Background: a 3D printer's carriage is pulled by two toothed belts, one above the other. This part clamps two belt ends, both pulling the same way, to a flat upright face.

- Belts: GT2, pitch 2 mm, 6 mm wide, 1.38 mm thick, of which the teeth are 0.75 mm. Their centre lines run 6.6 mm above and below the clamp screw.
- The face has an M3 thread for that screw, and a 2.7 mm hole, 4 mm deep, 11.2 mm below it.
- Tension is 30 N a belt, rising to about 63 N when the motors stall. Belts are tightened one at a time.
- A belt must go in and out with the screw still in its thread.
- Room: 4.5 mm to the outer side of the screw, 15.5 mm below it.
- Indoors; 6,000 a year.

The belt teeth need matching grooves, and at 6,000 a year it is best to cast them in: a zinc die casting, nickel plated, with 1° of draft on the sides and 3° in grooves and hole.

The body is 7 x 24 x 2.6 mm. Three grooves, 1.1 mm wide and 1 mm deep at 2 mm pitch, leave 1.6 mm behind them. At 63 N each tooth carries about 21 N.

A foot 0.5 mm high, split in two by the screw hole, lands on the face. The belts' 0.63 mm backs are squeezed by 0.13 mm and no more, however hard the screw is turned. With the gap opened to 1.5 mm, a 1.38 mm belt slides out past the grooves.

With only one belt tight, the clamp wants to turn. A 2.5 mm peg in the lower hole stops it, taking 30 × 6.6 / 11.2 = 18 N. The peg is 3.5 mm long, so it stays in its hole while the clamp is open.

CAD program (CadQuery, mm):

```python
"""Belt anchor. The screw's axis is at x = y = 0, +y points down, and z = 0 is the side with the grooves' mouths."""

import cadquery as cq

CLEAR = {2: 2.2, 3: 3.4, 4: 4.5}
LEAD_IN = 0.3
ANCHOR_W = 7
ANCHOR_T = 2.6
ANCHOR_R = 1
ANCHOR_NEAR = 10
ANCHOR_FAR = 14
FOOT_W, FOOT_L, FOOT_R, FOOT_H = 2.8, 6.6, 0.8, 0.5  # from the open gap of 1.5, two turns seat the foot, and squeeze the belts' backs from 0.63 to 0.5
KEY_Y = 11.2
KEY_D = 2.5
KEY_L = 3.5
BELT_PITCH, GROOVE_W, GROOVE_DEPTH, GROOVE_COUNT = 2, 1.1, 1, 3
SIDE_DRAFT, DIE_DRAFT = 1, 3

anchor = (
    cq.Workplane("XY", origin=(0, (ANCHOR_FAR - ANCHOR_NEAR) / 2, ANCHOR_T))
    .placeSketch(cq.Sketch().rect(ANCHOR_W, ANCHOR_NEAR + ANCHOR_FAR).vertices().fillet(ANCHOR_R))
    .extrude(-ANCHOR_T, taper=SIDE_DRAFT)
)
grooves = (
    cq.Workplane("XZ", origin=(0, 0, GROOVE_DEPTH / 2))
    .placeSketch(
        cq.Sketch()
        .rarray(BELT_PITCH, 1, GROOVE_COUNT, 1)
        .trapezoid(GROOVE_W, GROOVE_DEPTH, 90 - DIE_DRAFT)
    )
    .extrude(ANCHOR_FAR, both=True)
)
key = (
    cq.Workplane("XY", origin=(0, KEY_Y, GROOVE_DEPTH))
    .circle(KEY_D / 2)
    .extrude(-GROOVE_DEPTH - KEY_L, taper=SIDE_DRAFT)
    .faces("<Z")
    .edges()
    .chamfer(LEAD_IN)
)
foot = (
    cq.Workplane("XY", origin=(0, 0, GROOVE_DEPTH))
    .placeSketch(cq.Sketch().rect(FOOT_W, FOOT_L).vertices().fillet(FOOT_R))
    .extrude(-GROOVE_DEPTH - FOOT_H, taper=SIDE_DRAFT)
)
screw_hole = (
    cq.Workplane("XY", origin=(0, 0, ANCHOR_T))
    .circle(CLEAR[3] / 2)
    .extrude(-ANCHOR_T - FOOT_H, taper=-DIE_DRAFT)
)

result = anchor.cut(grooves).union(key).union(foot).cut(screw_hole)
```
